Background: the battery half of a measuring shunt in a 1000 A return line. It joins a neighbouring module's stud to a resistance block.

Measured in mm from the centre of the stud, x toward the block, y up:

- M8 stud; the neighbour's flat pad runs from x -15 to 12.
- A soft collar for a 30 x 8 section surrounds the conductor just beyond the pad.
- The block's end face, 30 wide and 7 thick, stands at x 77.5, centred on y 0, undersides flush. It is welded on.
- Two M4 ring terminals are stacked 1.6 high under 9 mm washers. The lower one picks up the voltage as near the weld as possible, the upper one is the monitor board's supply return. Their screw is M4 x 10, with 1.7 of washers.
- Two 3.5 mm holding screws at (43, 9) and (55.5, -8).
- 100 N may act on the free end, either way.
- Make 10,000 a year.

Stud, collar and block lie in one line and one plane, so this is a straight piece of 30 x 8 mm flat copper, 87.5 mm long. Sawing to length and facing the end gives the square butt that the weld needs, with no press tool. At 1000 A the section carries 4.2 A/mm², and 4.8 beside a 4 mm hole.

The M4 thread sits 6 mm from the weld. That keeps the 9 mm washer 1.5 mm clear of it, while little copper is included in the reading. The screw enters 6.7 mm of the 8 mm thickness, so it doesn't come out below.

The stud hole is 9 mm with a 0.5 mm chamfer on top. All holes are drilled and tapped after welding, so shrinkage can't move them relative to the far end of the shunt. Tinning comes last, with the block masked, as tin across it would carry part of the current and falsify the reading.

The part in build123d (millimetres):

```python
"""Shunt input bar. The origin is the module's middle, level with the bar's underside; the stud's centre is at x -98, y -40."""

from build123d import *

BAR_W = 30
BAR_T = 8
MINUS_Y = -40
TONGUE_END = -108
LINK_X, MODULE_PITCH = 55, 153
TONGUE_X = LINK_X - MODULE_PITCH
SHUNT_X, SHUNT_L, SENSE_PITCH = -16, 9, 21
SCREW_HOLE = 4
SENSE_THREAD = 4
TONGUE_HOLE, TONGUE_SINK = 9, 10  # the tongues are lugs M8
MINUS_TONGUE = (TONGUE_X, MINUS_Y)
SENSE_IN, SENSE_OUT = [(SHUNT_X + s * SENSE_PITCH / 2, MINUS_Y) for s in (-1, 1)]
SHUNT_IN = SHUNT_X - SHUNT_L / 2
SHUNT_IN_SCREWS = [(-55, -31), (-42.5, -48)]


def flat_strip(x0, x1, y0, y1):
    with BuildPart(mode=Mode.PRIVATE) as strip:
        with BuildSketch(), Locations((x0, y0)):
            Rectangle(x1 - x0, y1 - y0, align=Align.MIN)
        extrude(amount=BAR_T)
    return strip.part


with BuildPart() as bar:
    add(flat_strip(TONGUE_END, SHUNT_IN, MINUS_Y - BAR_W / 2, MINUS_Y + BAR_W / 2))
    with Locations((*MINUS_TONGUE, BAR_T)):
        CounterSinkHole(TONGUE_HOLE / 2, TONGUE_SINK / 2, counter_sink_angle=90)
    for d, places in ((SENSE_THREAD, [SENSE_IN]), (SCREW_HOLE, SHUNT_IN_SCREWS)):
        with Locations(*places):
            Hole(d / 2)

result = bar.part
```
